A servo's output turns in a 2.5 x 6 x 1.8 bearing at height 0 to 1.8 mm and a 5 x 9 x 3 one at 11.4 to 14.4, which is fitted over its top end, and carries arms with the 25-tooth, 5 mm servo spline and an M2.5 screw above a case top at 14.9. A twelve-tooth pinion (module 0.3, 20°, shift +0.5) with teeth from 7.7 to 11.15 drives it at 6.0 mm centres and 2.25:1, and wheels up to 8.7 mm across turn on that pinion's axis below. It turns a sensor by a sprung blade 1.16 mm wide that reaches up to 0.7, holds a 1.5 x 4 stop pin at radius 2.5 that hangs down to 6.6, and bears 0.71 N m with 71 N sideways at the spline; 3,000 a year.

Gear, journals and spline are one piece, so no joint between them can work loose. I turn it from 16MnCr5 bar, hob and case-harden the gear, and grind both journals.

The gear has 27 teeth on a 3 mm face and carries 0.71 N m / 4.15 mm = 171 N. Its small shift of +0.045 closes the mesh at 6.0 mm.

Below it the neck is 3 mm thick, which passes the 8.7 mm wheel with 0.15 mm to spare. The lower bearing's 73 N, 7.2 mm away, bends it to about 200 MPa. The spline is 4.95 mm across, so the 5 mm bearing slides over it, and a groove gives the serration room to end. At stall, with the arm's pull, that bearing takes up to 224 N against a static rating of 169 N, a safety of only 0.75. Hard stalls can therefore dent its races slightly and roughen the output's turning; no larger bearing fits the case.

A slot 1.1 mm wide squeezes the sensor's blade and takes out its play. The stop pin is pressed 2.5 mm deep into the gear from below, which leaves 1.5 mm standing out.

CAD program (CadQuery, mm):

```python
"""Output shaft. Gear, journals and spline in one piece.

z = 0 is the shaft's lower end, 0.5 below the underside of the lower bearing, which is the brief's height 0.
Names in _Z and _DECK are heights above a seam of the case, 2.4 below that underside.
"""

from math import acos, cos, pi, radians, sin, tan
import cadquery as cq

MIDDLE_H = 9.3
TOP_H = 8
LEAD_IN = 0.2  # chamfer at the lower journal's end
MODULE, PRESSURE_ANGLE = 0.3, 20
CLOSE_BACKLASH = 0.006
OUTPUT_GEAR = (27, 0.045, 8.7, CLOSE_BACKLASH)
FIRST_FACE, SECOND_FACE, THIRD_FACE, FOURTH_FACE, OUTPUT_FACE = 0.7, 1.1, 1, 2.1, 3
WHEEL_GAP = 0.4
NOSE_H = 0.2
ROOT_ROUNDING = 0.2  # on the diameter
PUSH_FIT = 0.003
POT_Z, UNDER_DECK = 1.7, 2.3
LOW_DECK = UNDER_DECK + 1.3
HIGH_DECK = LOW_DECK + NOSE_H + FIRST_FACE + WHEEL_GAP
THIRD_Z = HIGH_DECK + SECOND_FACE + WHEEL_GAP
FOURTH_Z = THIRD_Z + THIRD_FACE + WHEEL_GAP
OUTPUT_GEAR_Z = FOURTH_Z + NOSE_H + FOURTH_FACE + WHEEL_GAP
STOP_PIN_D = 1.5
STOP_PIN_L = 4
STOP_PIN_R = 2.5
STOP_PIN_OUT = 1.5
UPPER_BEARING = (5, 9, 3, 9, True)  # MR95ZZ, the largest that passes over the spline and fits the case: static rating 169 N; at stall 135 N from the teeth, up to 224 N with the horn
LOWER_BEARING = (2.5, 6, 1.8, 7, False)  # 682X
UPPER_JOURNAL, LOWER_JOURNAL = UPPER_BEARING[0] - PUSH_FIT, LOWER_BEARING[0] - PUSH_FIT  # h5
LOWER_BEARING_Z = POT_Z + 0.7
SPLINE_TEETH, SPLINE_D, SPLINE_ROOT, SPLINE_CREST = 25, 4.95, 4.5, 0.25  # 25-tooth 5 mm servo spline; the upper bearing passes over it
SPLINE_H = 3.5
SPLINE_CHAMFER = 0.45
RUN_OUT_D, RUN_OUT_W = 4.4, 0.5  # groove in which the serration ends
HORN_THREAD, HORN_PITCH, HORN_COUNTERSINK = 2.5, 0.45, 3  # M2.5
HORN_TAP_DEPTH, HORN_DRILL_DEPTH = 4, 5
NECK_D, HUB_D = 3, 5.8
SLOT_W, SLOT_DEPTH, SLOT_CHAMFER = 1.1, 1.3, 0.1  # takes the potentiometer's post
SHAFT_Z = LOWER_BEARING_Z - 0.5
SHAFT_L = MIDDLE_H + TOP_H + SPLINE_H - SHAFT_Z
NECK_FROM = LOWER_BEARING_Z + LOWER_BEARING[2] - SHAFT_Z
GEAR_FROM = OUTPUT_GEAR_Z - SHAFT_Z
HUB_FROM = GEAR_FROM + OUTPUT_FACE
JOURNAL_FROM = HUB_FROM + NOSE_H
SPLINE_FROM = SHAFT_L - SPLINE_H - 0.3


def root_d(gear):
    teeth, shift, *_ = gear
    return MODULE * (teeth - 2.5 + 2 * shift)


def polar(radius, angle):
    return radius * cos(angle), radius * sin(angle)


def flank(gear, outer_d):
    """One involute flank from root to tip, as (radius, angle from the tooth's middle)."""
    teeth, shift, _, thinning = gear
    inner_d = root_d(gear) + ROOT_ROUNDING
    alpha = radians(PRESSURE_ANGLE)
    base = MODULE * teeth / 2 * cos(alpha)
    half = (pi / 2 + 2 * shift * tan(alpha) - thinning / MODULE) / teeth + tan(alpha) - alpha
    radii = [inner_d / 2 + (outer_d - inner_d) / 2 * k / 4 for k in range(5)]
    rolls = [acos(min(base / r, 1)) for r in radii]
    return [(r, half - tan(roll) + roll) for r, roll in zip(radii, rolls)]


def teeth_sketch(gear, outer_d=None):
    """Section of a spur gear with rounded roots and one tooth on +X."""
    teeth, _, tip, _ = gear
    points = flank(gear, outer_d or tip)
    (inner, at_root), (outer, at_tip) = points[0], points[-1]
    pitch = 2 * pi / teeth
    section = cq.Workplane("XY")
    for middle in (k * pitch for k in range(teeth)):
        section = (
            section.spline([polar(r, middle - half) for r, half in points])
            .threePointArc(polar(outer, middle), polar(outer, middle + at_tip))
            .spline([polar(r, middle + half) for r, half in reversed(points)])
            .threePointArc(polar(root_d(gear) / 2, middle + pitch / 2), polar(inner, middle + pitch - at_root))
        )
    return section.close()


def spline_outline(grow=0):
    """Corners of the serration: flat crests between V grooves."""
    pitch, half = 2 * pi / SPLINE_TEETH, SPLINE_CREST / SPLINE_D
    tooth = [(SPLINE_D, -half), (SPLINE_D, half), (SPLINE_ROOT, pitch / 2)]
    return [polar(d / 2 + grow, k * pitch + angle) for k in range(SPLINE_TEETH) for d, angle in tooth]


def shaft_profile():
    """Turned outline of the output as (radius, height): lower journal, neck, gear, hub, upper journal, run-out, spline."""
    lower, neck, gear, hub, upper, groove, spline = (d / 2 for d in (LOWER_JOURNAL, NECK_D, OUTPUT_GEAR[2], HUB_D, UPPER_JOURNAL, RUN_OUT_D, SPLINE_D))
    journal_end = SPLINE_FROM - RUN_OUT_W
    return [(lower - LEAD_IN, 0), (lower, LEAD_IN), (lower, NECK_FROM), (neck, NECK_FROM), (neck, GEAR_FROM),
            (gear, GEAR_FROM), (gear, HUB_FROM), (hub, HUB_FROM), (hub, JOURNAL_FROM), (upper, JOURNAL_FROM),
            (upper, journal_end), (groove, journal_end), (groove, SPLINE_FROM), (spline, SPLINE_FROM),
            (spline, SHAFT_L - SPLINE_CHAMFER), (spline - SPLINE_CHAMFER, SHAFT_L)]


shaft = (
    cq.Workplane("XZ")
    .polyline([(0, 0), *shaft_profile(), (0, SHAFT_L)])
    .close()
    .revolve(360, (0, 0, 0), (0, 1, 0))
)
shaft = shaft.intersect(teeth_sketch(OUTPUT_GEAR, outer_d=OUTPUT_GEAR[2] + 0.02).extrude(SHAFT_L))

serration = (
    cq.Workplane("XY", origin=(0, 0, SPLINE_FROM))
    .circle(SPLINE_D)
    .polyline(spline_outline(0.01))
    .close()
    .extrude(SHAFT_L)
)
shaft = (
    shaft.cut(serration)
    .faces(">Z")
    .workplane(origin=(0, 0, SHAFT_L))
    .cskHole(HORN_THREAD, HORN_COUNTERSINK, 90, HORN_TAP_DEPTH)
    .faces(">Z")
    .workplane(origin=(0, 0, SHAFT_L))
    .hole(HORN_THREAD - HORN_PITCH, HORN_DRILL_DEPTH)
)

# Slot for the potentiometer's post, and hole for the stop pin
slot = (
    cq.Workplane("YZ")
    .polyline([
        (-SLOT_W / 2 - SLOT_CHAMFER, 0),
        (SLOT_W / 2 + SLOT_CHAMFER, 0),
        (SLOT_W / 2, SLOT_CHAMFER),
        (SLOT_W / 2, SLOT_DEPTH),
        (-SLOT_W / 2, SLOT_DEPTH),
        (-SLOT_W / 2, SLOT_CHAMFER),
    ])
    .close()
    .extrude(NECK_D, both=True)
)
stop_pin_hole = (
    cq.Workplane("XY", origin=(STOP_PIN_R, 0, GEAR_FROM))
    .circle(STOP_PIN_D / 2)
    .extrude(STOP_PIN_L - STOP_PIN_OUT)
)

result = shaft.cut(slot).cut(stop_pin_hole)
```
